Design the housing at the tip of a drone's arm, which carries a motor on top and its speed controller inside. Take the rotor axis and the arm's centreline as datum. The arm is a 30 mm tube from -x that ends at x = -54.5 behind a 1.5 mm rubber flange, with a hole on top at x = -68 for an M2.5 screw that sets the housing level. The motor, 74 mm across, stands at z = 12.5 on four M4 screws from below, on a 32 mm circle at 45°; it has a 16 mm spigot, and its 20.5 x 8 mm plug must pass at x = -20.5. The controller, 48 x 28 mm and 23 high with its plugs, is centred at x = 4 on a 1 mm lid whose underside is at z = -15.5. Three M2.5 screws hold the lid, at radius 33.5 and 0° and ±135°. The motor lifts 45 N and turns with 1.2 N·m; the controller gives off heat. Make 720 a year, a third of them red.

The pod has to join a tube, a motor face and a closed box in true alignment, so I mill it from solid 6061-T6, which also anodises black or red.

The body is 77 mm across, just wider than the motor, with 2 mm walls and a 2.5 mm roof. It runs out along two tangents into the neck that meets the tube. The cavity is open below for the controller on its lid, and three bosses inside the wall take the lid's screws. A slot in the roof passes the motor's plug. It is a 22 by 10 mm rectangle with corners of 2 mm radius, because full round ends would leave only 18 mm of length at the faces of the 8 mm thick plug, which is 20.5 mm wide.

The socket is 35 mm deep and bored 30.1 mm. To grip, it closes by 0.1 mm, which takes about 0.3 mm of the 1.5 mm slit, so an M3 pinch screw in the lug grips long before the slit shuts. The M2.5 hole on top sets the pod level on the tube.

Seven slots, 2.5 by 14 mm, go through both flanks and let air past the controller.

The model, in CadQuery:

```python
"""Pod."""

from math import asin, atan2, cos, degrees, hypot, radians, sin
import cadquery as cq

CLEAR = {2.5: 2.9, 3: 3.4, 4: 4.5, 5: 5.2}
LEAD_IN = 0.5
TUBE_D = 30
POD_R, POD_TOP, POD_BOTTOM, POD_WALL, POD_ROOF, POD_CORNER = 38.5, 12.5, -15.5, 2, 2.5, 4.5
NECK_X, NECK_W, SOCKET_X, SOCKET_D, SOCKET_FLOOR, POD_WIRE_D = -50, 36, -88, 35, -53, 20
LUG_L, LUG_W, LUG_BOTTOM, LUG_FILLET, PINCH_Z, LOCATOR_X, LOCATOR_D = 9, 12, -27, 3.2, -22.5, -68, 2.5
SLIT_W, SLIT_SAW_D, SLIT_X, SLIT_Z = 1.5, 50, -76, -38
SOCKET_BORE = TUBE_D + 0.1  # a pinch fit on the 30 mm tube
VENTS, VENT_PITCH, VENT_W, VENT_H, VENT_Z = 7, 5.2, 2.5, 14, -3
LID_T = 1
LID_LEDGE = 1
LID_SCREW_R = 33.5
LID_SCREW_ANGLES = (0, 135, -135)
LID_BOSS_R = 6
POD_HOLE_D, POD_HOLE_L = 4, 17
MOTOR_BOLT_R, MOTOR_PILOT_D, PHASE_X, PHASE_SLOT = 16, 16, -20.5, (22, 10)


def turned(point, angle):
    x, y, a = *point, radians(angle)
    return x * cos(a) - y * sin(a), x * sin(a) + y * cos(a)


LID_SCREWS_XY = [turned((LID_SCREW_R, 0), a) for a in LID_SCREW_ANGLES]


def pod_outline(inset, height):
    """The pod's plan: a circle that runs out along two tangents into the neck."""
    r, w = POD_R - inset, NECK_W / 2
    tangent = degrees(atan2(w, NECK_X)) - 90 + degrees(asin(POD_R / hypot(NECK_X, w)))
    x, y = turned((r, 0), tangent)
    neck = NECK_X + inset
    neck_y = (r - neck * cos(radians(tangent))) / sin(radians(tangent))
    body = (
        cq.Workplane("XY", origin=(0, 0, POD_BOTTOM))
        .moveTo(x, y)
        .lineTo(neck, neck_y)
        .lineTo(neck, -neck_y)
        .lineTo(x, -y)
        .threePointArc((r, 0), (x, y))
        .close()
        .extrude(height)
    )
    if inset:
        body = body.edges("|Z and <X").fillet(POD_CORNER)
    return body


def pod_cavity(height):
    cavity = pod_outline(POD_WALL, height)
    boss = cq.Workplane("XY", origin=(POD_R - POD_WALL, 0, POD_BOTTOM)).circle(LID_BOSS_R).extrude(height)
    for a in LID_SCREW_ANGLES:
        cavity = cavity.cut(boss.rotate((0, 0, 0), (0, 0, 1), a))
    bosses = [turned((POD_R - POD_WALL, 0), a) for a in LID_SCREW_ANGLES]
    return (
        cavity.edges("|Z")
        .filter(lambda e: any(abs(hypot(e.Center().x - x, e.Center().y - y) - LID_BOSS_R) < 0.01 for x, y in bosses))
        .fillet(POD_CORNER)
    )


def socket_lug():
    """The socket's mouth with its pinch lug."""
    mouth = cq.Workplane("YZ", origin=(SOCKET_X, 0, 0))
    return (
        mouth.circle(SOCKET_D / 2)
        .extrude(LUG_L)
        .union(mouth.center(0, LUG_BOTTOM / 2).rect(LUG_W, -LUG_BOTTOM).extrude(LUG_L))
        .edges("|X")
        .filter(lambda e: abs(abs(e.Center().y) - LUG_W / 2) < 0.01 and e.Center().z > LUG_BOTTOM + 1)
        .fillet(LUG_FILLET)
        .edges("|X and <Z")
        .fillet(1.5)
    )


def make_pod():
    ceiling = POD_TOP - POD_ROOF
    pod = (
        pod_outline(0, POD_TOP - POD_BOTTOM)
        .union(cq.Workplane("YZ", origin=(SOCKET_X, 0, 0)).circle(SOCKET_D / 2).extrude(NECK_X - SOCKET_X))
        .union(socket_lug())
    )

    # room for the speed controller, and the lid's rebate
    pod = pod.cut(pod_cavity(ceiling - POD_BOTTOM)).cut(pod_outline(POD_WALL - LID_LEDGE, LID_T))
    lid_screws = cq.Workplane("XY", origin=(0, 0, POD_BOTTOM)).pushPoints(LID_SCREWS_XY)
    pod = pod.cut(lid_screws.circle(1.25).extrude(LID_T + 6.5))
    pod = pod.cut(lid_screws.circle(1.025).extrude(POD_TOP - POD_BOTTOM))
    pod = pod.cut(
        cq.Workplane("XY", origin=(0, 0, POD_TOP)).pushPoints(LID_SCREWS_XY).circle(POD_HOLE_D / 2).extrude(-POD_HOLE_L)
    )

    # motor face, with the slot for the motor's plug
    face = cq.Workplane("XY", origin=(0, 0, ceiling))
    pod = pod.cut(face.circle(MOTOR_PILOT_D / 2).extrude(POD_ROOF))
    pod = pod.cut(face.polarArray(MOTOR_BOLT_R, 45, 360, 4).circle(CLEAR[4] / 2).extrude(POD_ROOF))
    pod = pod.cut(
        face.center(PHASE_X, 0).rect(PHASE_SLOT[1], PHASE_SLOT[0]).extrude(POD_ROOF).edges("|Z").fillet(2)
    )

    # tube socket
    bore_r, wire_r, wire_end = SOCKET_BORE / 2, POD_WIRE_D / 2, NECK_X + POD_WALL + 1
    socket = (
        cq.Workplane("XY")
        .polyline(
            [
                (SOCKET_X, 0),
                (SOCKET_X, bore_r + LEAD_IN),
                (SOCKET_X + LEAD_IN, bore_r),
                (SOCKET_FLOOR, bore_r),
                (SOCKET_FLOOR, wire_r),
                (wire_end, wire_r),
                (wire_end, 0),
            ]
        )
        .close()
        .revolve(360, (0, 0, 0), (1, 0, 0))
    )
    pod = pod.cut(socket)
    pod = pod.cut(
        cq.Workplane("XZ")
        .center(SLIT_X - 15, SLIT_Z)
        .slot2D(30 + SLIT_SAW_D, SLIT_SAW_D)
        .extrude(SLIT_W / 2, both=True)
    )
    pinch = cq.Workplane("XZ", origin=(SOCKET_X + LUG_L / 2, 0, PINCH_Z))
    pod = pod.cut(pinch.circle(CLEAR[3] / 2).extrude(-LUG_W))
    pod = pod.cut(pinch.circle(1.5).extrude(LUG_W))
    pod = pod.cut(cq.Workplane("XY", origin=(LOCATOR_X, 0, 0)).circle(LOCATOR_D / 2).extrude(SOCKET_D))

    # vents through both flanks
    vents = (
        cq.Workplane("XZ", origin=(0, 0, VENT_Z))
        .rarray(VENT_PITCH, 1, VENTS, 1)
        .slot2D(VENT_H, VENT_W, 90)
        .extrude(POD_R + 1, both=True)
    )
    return pod.cut(vents)


result = make_pod()
```
